A 2.2 kg gearmotor sits on a robot's boom and drives the blades by chain. This part mounts it. Take x along the boom from its hinge and y across it from its centreline.

- Boom: 40 mm wide, flat on top, with slots for M5 nuts at y = ±10. It is free from x = 36 outward.
- Motor foot: four M5 threads in its underside, at x = 95 and 137, y = 28 and 50. The motor's round body hangs 3 mm above the plane of its foot, over the boom, with its lowest line at x = 116.
- To tighten the chain, the motor must slide 16 mm toward the hinge and 4 mm away from it.
- Chain: at y = -54, pulling the motor down toward the boom with up to 850 N.
- Weight on the boom counts.
- Dust and soil. One a year.

The chain pulls on one side of the boom and the motor's foot stands on the other, so this plate is bent hard. At the screws at y = 10 the moment is 850 N × 64 mm = 54 N m. About 28 mm of width remains there beside the holes and the window. In 4 mm plate that gives roughly 730 MPa. Mild steel would yield; wear steel of 450 HB holds, at about 1,200 MPa.

The plate is laser-cut, 100 × 80 mm. Four 5.5 mm holes at x = 67 and 151 put the boom screws' heads out from under the motor's lowest part. Four slots, each with 20 mm of travel, take the foot's screws from below, where they pass beside the boom. A 64 × 24 mm window saves 47 g.

CAD program (CadQuery, mm):

```python
"""Motor plate. The motor slides toward the hinge in the slots to take up its chain."""

import cadquery as cq

CLEAR = {2.2: 2.5, 2.9: 3.2, 4: 4.5, 5: 5.5, 6: 6.6}  # clearance holes
BOOM_W = 40
BOOM_SLOT = BOOM_W / 4
MOTOR_AT = (116, 61)
PLATE_XS, PLATE_YS, MOTOR_PLATE_T, PLATE_SCREW_XS = (59, 159), (-20, 60), 4, (67, 151)
FOOT_HOLES, FOOT_YS, FOOT_TRAVEL, PLATE_WINDOW = 42, (28, 50), (-16, 4), (64, 24)
BOTH = (-1, 1)
PLATE_SCREWS = [(x, s * BOOM_SLOT) for x in PLATE_SCREW_XS for s in BOTH]
FOOT_SCREWS = [(MOTOR_AT[0] + s * FOOT_HOLES / 2, y) for s in BOTH for y in FOOT_YS]

window = (
    cq.Workplane("XY")
    .center(sum(PLATE_XS) / 2, 0)
    .rect(*PLATE_WINDOW)
    .extrude(MOTOR_PLATE_T)
    .edges("|Z")
    .fillet(6)
)

result = (
    cq.Workplane("XY")
    .center(sum(PLATE_XS) / 2, sum(PLATE_YS) / 2)
    .rect(PLATE_XS[1] - PLATE_XS[0], PLATE_YS[1] - PLATE_YS[0])
    .extrude(MOTOR_PLATE_T)
    .edges("|Z")
    .fillet(3)
    .faces(">Z")
    .workplane(origin=(0, 0, 0))
    .pushPoints(PLATE_SCREWS)
    .hole(CLEAR[5])
    .pushPoints([(x + sum(FOOT_TRAVEL) / 2, y) for x, y in FOOT_SCREWS])
    .slot2D(FOOT_TRAVEL[1] - FOOT_TRAVEL[0] + CLEAR[5], CLEAR[5])
    .cutThruAll()
    .cut(window)
)
```
